One arm of a 60 g folding toy quadcopter holds an anticlockwise motor and is also its landing foot; 400,000 a year are needed. Measured from the ground under the fold axis, x toward the rotor (mm), it turns on a post tapering from 3.5 at z 16.3 to 3.35 at z 23.7, under a cover at z 23.4; a sprung finger, 3.2 from the axis and 160° anticlockwise from the open arm, has a 45° groove 0.38 deep that must hold it on stops 3.5 beside its centreline, open and 108° clockwise. The motor, 8 across and 16 long, stands at x 23.2, z 11.5, pulls 0.27 N, twists 2.5 mN m, needs air, and sends two 0.55 leads with 0.8×1.0 contacts back to the post; a cap closes it above z 23, its bar of inner radius 5.3 hooking at the outer side below z 19.1; a one-metre fall brings 0.6 J.

Beam, hub, motor socket and foot are one ABS moulding, so nothing has to be joined where a landing loads it. The 6 mm hub has an eye that follows the post's taper with 0.12 mm of play, and two teeth that reach 3.7 mm from the axis, 0.5 past the finger's face. The beam is 7 mm wide and up to 4.9 deep, narrowed to 5.7 at its root to pass the finger.

In the pod, four ribs squeeze the can by 0.09 mm and four more carry it at z 11.5. Three 3 mm windows cool it; they open down along the cone, so the mould needs no slides for them. The leads leave by a port 2 mm wide, which passes their contacts, and lie in an open channel under the beam. A barb standing 0.4 mm proud holds the cap's bar.

The fall isn't met on one foot. I estimate that the beam yields at about 20 N, and 0.6 J would then need 30 mm of give. That is more than the arm's whole reach of 23.2 mm, so such a landing can break it. The arm is therefore sold as a spare too, moulded on top of the 400,000 a year. The spare comes with its motor, cap and plug fitted, so that nobody has to thread leads through the port; the broken arm lifts off its post once the cover is off and the leads are unplugged.

The part in CadQuery (millimetres):

```python
"""Arm CCW. The arm of an anticlockwise rotor: beam, hub and motor pod in one."""

import math
import cadquery as cq

ARM_REACH = 23.2  # pivot to rotor
OPEN_ANGLE, FOLD = 30, 108
WALL = 1.1
RIB = 1.05
DRAFT, PIN_DRAFT, SHUT_DRAFT = 1.0, 0.6, 3
POST_D = 3.5
PAD_Z = 16.3
FINGER_ANGLE = 190
FINGER_R = 3.2
FLANK_ANGLE, TOOTH_TIP, GROOVE_DEPTH = 45, 0.24, 0.38
BITE, PRELOAD = 0.3, 0.2  # a seated tooth stands so deep in the groove, and bends the finger so far
GRIP_D = 1.4
GRIP_GAP = 0.45
BEAM_W, RIDGE_W = 7, 1.4
BEAM_Z, PARTING_Z, EAVES_Z, FLAT_Z, RIDGE_Z = 19.2, 20.3, 20.7, 23.1, 24.1
FLAT_END = 11.4
HUB_D, HUB_Z, HUB_TOP, EYE_PLAY, TOOTH_Z = 6, 16.35, 23.3, 0.12, 22.5  # the eye tapers with the post
ROOT_W, ROOT_L, FLARE_L = 5.7, 3.2, 1.8  # the beam's root is narrow, to pass the finger
PEG_X, PEG_D, PEG_Z, PEG_CORE_D = 15.7, 3, 15.6, 1
LEAD_GAP = 0.8
BYPASS_L = 1.3
CHANNEL_X, CHANNEL_W, CHANNEL_Z, PINCH_X = 4.4, 2.2, 21.5, 8.6  # the wire channel is open below
POD_R, CONE_Z, TOE_R = 5.2, 9.7, 1.95
CAP_R = 5.1
LEDGE_Z = 23
WINDOW_W, WINDOW_TOP, WINDOW_BOTTOM = 3, 14.7, 8.6
PANEL_R, PANEL_TOP = 5, 18.2  # the sunk panel over each window
PORT_W, PORT_Z = 2, 16.8  # the motor's leads leave the pod under the beam, which holds the pod on both sides of them
SOCKET_R = 4.1
CRUSH_R, CRUSH = 0.3, 0.045  # ribs that give way as they grip
GROOVE_W, GROOVE_R = 1.6, 4.7  # for the motor's leads
LOOP_GAP = 3.8
BAR_Z = 19.1
BARB_ROOM = 0.2  # past the barb, so that the bar drops in before the cap seats
BARB_R, BARB_Z = 5.6, BAR_Z + BARB_ROOM
CAN_D = 8
MOTOR_Z = 11.5


def rise(length, angle):
    return length * math.tan(math.radians(angle))


def post_r(z):
    return POST_D / 2 - rise(z - PAD_Z, PIN_DRAFT)


def turned(profile, x=0.0):
    """The solid of revolution of (radius, z) points about an upright axis at x."""
    return cq.Workplane("XZ", origin=(x, 0, 0)).polyline(profile).close().revolve(360, (0, 0, 0), (0, 1, 0))


def loft(sections):
    wires = [cq.Wire.makePolygon([cq.Vector(*p) for p in points], close=True) for points in sections]
    return cq.Workplane(obj=cq.Solid.makeLoft(wires, True))


def block(x0, x1, y0, y1, z0, z1, draft_x=PIN_DRAFT, draft_y=PIN_DRAFT):
    """A block with the given sides at z0, which draws in toward z1."""
    dx, dy = rise(abs(z1 - z0), draft_x), rise(abs(z1 - z0), draft_y)
    ends = ((x0, x1, y0, y1, z0), (x0 + dx, x1 - dx, y0 + dy, y1 - dy, z1))
    return loft([[(a, c, z), (b, c, z), (b, d, z), (a, d, z)] for a, b, c, d, z in ends])


def teeth():
    """Open and folded, each bears on the flank of the groove that holds the arm on its stop; a ramp below leads it past the finger"""
    reach, slope = FINGER_R + BITE + PRELOAD, 90 - FLANK_ANGLE
    short = math.degrees(rise(GROOVE_DEPTH - BITE, slope) / reach)
    tip, base = TOOTH_TIP / 2, TOOTH_TIP / 2 + rise(1, slope)
    rows = ((HUB_D / 2 - 0.1, PARTING_Z), (reach - 0.03, TOOTH_Z), (reach + 0.03, HUB_TOP))
    tooth = loft([[(r - 1, -base, z), (r, -tip, z), (r, tip, z), (r - 1, base, z)] for r, z in rows])
    return [tooth.rotate((0, 0, 0), (0, 0, 1), FINGER_ANGLE - OPEN_ANGLE + turn) for turn in (-short, FOLD + short)]


def gable(depth, start):
    """The beam above its parting, from start to the rotor's axis, or what lies deeper than depth under its roof."""
    slope = (BEAM_W - RIDGE_W) / 2 / (RIDGE_Z - EAVES_Z)
    eaves = BEAM_W / 2 - depth * math.hypot(1, slope)
    side = [(eaves, PARTING_Z), (eaves, EAVES_Z), (eaves - slope * (RIDGE_Z - depth - EAVES_Z), RIDGE_Z - depth)]
    beam = (
        cq.Workplane("YZ", origin=(start, 0, 0))
        .polyline(side + [(-y, z) for y, z in reversed(side)])
        .close()
        .extrude(ARM_REACH - start)
    )
    x, z = FLAT_END + depth / 2, FLAT_Z - depth
    flat = (
        cq.Workplane("XZ")
        .polyline([(-1, z), (x, z), (x + 1.6, z + 2), (-1, z + 2)])
        .close()
        .extrude(BEAM_W, both=True)
    )
    return beam.cut(flat)


def round_pod(steel, angles=(0, 90, 180, 270)):
    return [steel.rotate((ARM_REACH, 0, 0), (ARM_REACH, 0, 1), angle) for angle in angles]


def pod_windows():
    inner = SOCKET_R - 0.05
    sill = inner - rise(WINDOW_TOP - WINDOW_BOTTOM, SHUT_DRAFT)
    window = block(ARM_REACH + 2.5, ARM_REACH + 6, -WINDOW_W / 2, WINDOW_W / 2, WINDOW_TOP, 0, 0, -2 * DRAFT).cut(
        turned([(0, WINDOW_TOP), (inner, WINDOW_TOP), (sill, WINDOW_BOTTOM), (sill - rise(WINDOW_BOTTOM, DRAFT), 0), (0, 0)], ARM_REACH)
    )
    return round_pod(window, (0, 90, 270))


def pod_panels():
    panel = block(ARM_REACH + 2.5, ARM_REACH + 6, -WINDOW_W / 2, WINDOW_W / 2, WINDOW_TOP, PANEL_TOP, 0, DRAFT).cut(
        turned([(0, WINDOW_TOP), (PANEL_R - 0.02, WINDOW_TOP), (PANEL_R + 0.02, PANEL_TOP), (0, PANEL_TOP)], ARM_REACH)
    )
    return round_pod(panel, (0, 90, 270))


def pod_port():
    """It runs up to the pod's rim, where the cap closes it."""
    top, lip = RIDGE_Z + 1, POD_R + rise(CHANNEL_Z - PORT_Z, SHUT_DRAFT)
    return block(ARM_REACH - 7, ARM_REACH - 3, -PORT_W / 2, PORT_W / 2, PORT_Z, top, 0, -2.2 * DRAFT).intersect(
        turned([(0, PORT_Z), (POD_R, PORT_Z), (lip, CHANNEL_Z), (lip + 0.05, top), (0, top)], ARM_REACH)
    )


def lead_groove():
    """Half round, so that it has no edge to scrape the leads."""
    low, radius = CONE_Z + 0.6, GROOVE_W / 2
    return turned([(0, low), (0.2, low), (radius - 0.03, low + 0.6), (radius + 0.05, PORT_Z + 1), (0, PORT_Z + 1)], ARM_REACH - GROOVE_R + radius)


def crush_ribs(root, tip):
    """Four ribs that grip the motor's can; their tips lead it in"""
    lead = math.copysign(0.8, tip - root)
    rib = turned([(0, root), (CRUSH_R, root), (CRUSH_R - 0.02, tip - lead), (0.05, tip), (0, tip)], ARM_REACH + CAN_D / 2 - CRUSH + CRUSH_R)
    return round_pod(rib, (45, 135, 225, 315))


def pod_bore():
    """The motor's socket, and the hollow of the cone under it."""
    waist = WINDOW_BOTTOM - 3.2
    return turned([(0, WALL), (TOE_R - 0.7, WALL), (2.65, waist), (2.72, WINDOW_BOTTOM), (SOCKET_R - 0.09, WINDOW_BOTTOM), (SOCKET_R + 0.05, LEDGE_Z - 0.3), (SOCKET_R + 0.25, LEDGE_Z), (0, LEDGE_Z)], ARM_REACH)


half, past_peg = BEAM_W / 2 - rise(PARTING_Z - BEAM_Z, SHUT_DRAFT), PEG_D / 2 + LEAD_GAP

# Beam, cut back for the cap and narrowed at its root
cap_seat = cq.Workplane(origin=(ARM_REACH, 0, LEDGE_Z)).circle(POD_R).extrude(RIDGE_Z - LEDGE_Z)
root_sides = (
    cq.Workplane(origin=(0, 0, BEAM_Z))
    .polyline([(0, ROOT_W / 2), (ROOT_L, ROOT_W / 2), (ROOT_L + 2 * FLARE_L, BEAM_W - ROOT_W / 2), (0, BEAM_W - ROOT_W / 2)])
    .close()
    .extrude(FLAT_Z - BEAM_Z)
)
arm = (
    gable(0, 0)
    .union(block(0, ARM_REACH, -half, half, BEAM_Z, PARTING_Z, 0, -SHUT_DRAFT))
    .cut(cap_seat)
    .cut(root_sides)
    .cut(root_sides.mirror("XZ"))
)

# Wire channel, which widens round the peg and closes in again toward the port; two beads pinch the leads
flank = [(PEG_X + BYPASS_L, past_peg), (PEG_X - past_peg - 0.8, past_peg)]
bypass = (
    cq.Workplane(origin=(0, 0, BEAM_Z))
    .polyline([(PEG_X + BYPASS_L + past_peg, 0), *flank, *((x, -y) for x, y in reversed(flank))])
    .close()
    .extrude(EAVES_Z - 0.1 - BEAM_Z, taper=DRAFT)
)
arm = arm.cut(block(CHANNEL_X, PEG_X, -CHANNEL_W / 2, CHANNEL_W / 2, BEAM_Z, CHANNEL_Z, SHUT_DRAFT, SHUT_DRAFT)).cut(bypass)
bead = turned([(0, BEAM_Z + 0.2), (GRIP_D / 2 - 0.03, BEAM_Z + 0.2), (GRIP_D / 2 + 0.02, CHANNEL_Z + 0.2), (0, CHANNEL_Z + 0.2)], PINCH_X)
for side in (1, -1):
    arm = arm.union(bead.translate((0, side * (GRIP_D + GRIP_GAP) / 2, 0)))

# Peg, cored from below
arm = arm.union(
    turned([(0, PEG_Z), (PEG_D / 2 - 0.25, PEG_Z), (PEG_D / 2 - 0.06, PEG_Z + 0.2), (PEG_D / 2 + 0.02, CHANNEL_Z + 0.2), (0, CHANNEL_Z + 0.2)], PEG_X)
).cut(
    turned([(0, PEG_Z), (PEG_CORE_D / 2, PEG_Z), (PEG_CORE_D / 2 - 0.08, RIDGE_Z - 1.5), (0, RIDGE_Z - 1.5)], PEG_X)
)

# Hub with the detent's teeth, and its eye
arm = arm.union(turned([(0, HUB_Z), (HUB_D / 2 - 0.3, HUB_Z), (HUB_D / 2 - 0.05, HUB_Z + 0.25), (HUB_D / 2, PARTING_Z), (HUB_D / 2, HUB_TOP), (0, HUB_TOP)]))
for tooth in teeth():
    arm = arm.union(tooth)
low, high = (post_r(z) + EYE_PLAY / 2 for z in (HUB_Z + 0.3, HUB_TOP))
arm = arm.cut(turned([(0, HUB_Z), (low + 0.25, HUB_Z), (low, HUB_Z + 0.3), (high, HUB_TOP), (0, HUB_TOP)]))

# Pod, with the barb for the cap's loop
barb = turned([(POD_R - 0.3, BARB_Z), (BARB_R, BARB_Z), (BARB_R, BARB_Z + 0.3), (POD_R - 0.05, PARTING_Z), (POD_R - 0.3, PARTING_Z)], ARM_REACH).intersect(
    block(ARM_REACH, ARM_REACH + 7, 0.15 - LOOP_GAP / 2, LOOP_GAP / 2 - 0.15, BARB_Z, PARTING_Z, 0, 0)
)
pod = turned([(0, 0), (TOE_R - 0.45, 0), (TOE_R - 0.05, 0.2), (TOE_R + 0.2, 0.65), (POD_R - 0.14, CONE_Z), (POD_R, PARTING_Z), (POD_R - 0.03, LEDGE_Z - 0.1), (CAP_R - 0.03, LEDGE_Z), (0, LEDGE_Z)], ARM_REACH)
arm = arm.union(pod).union(barb)
for hollow in (pod_bore(), *pod_windows(), pod_port(), lead_groove(), *pod_panels()):
    arm = arm.cut(hollow)

# Four ribs that the motor stands on
arm = arm.union(
    cq.Workplane(origin=(ARM_REACH, 0, WINDOW_BOTTOM))
    .polarArray(SOCKET_R - 0.3, 45, 360, 4)
    .rect(1.2, RIB)
    .extrude(MOTOR_Z - WINDOW_BOTTOM)
)
for rib in crush_ribs(MOTOR_Z, LEDGE_Z - 1.5):
    arm = arm.union(rib)

result = arm
```
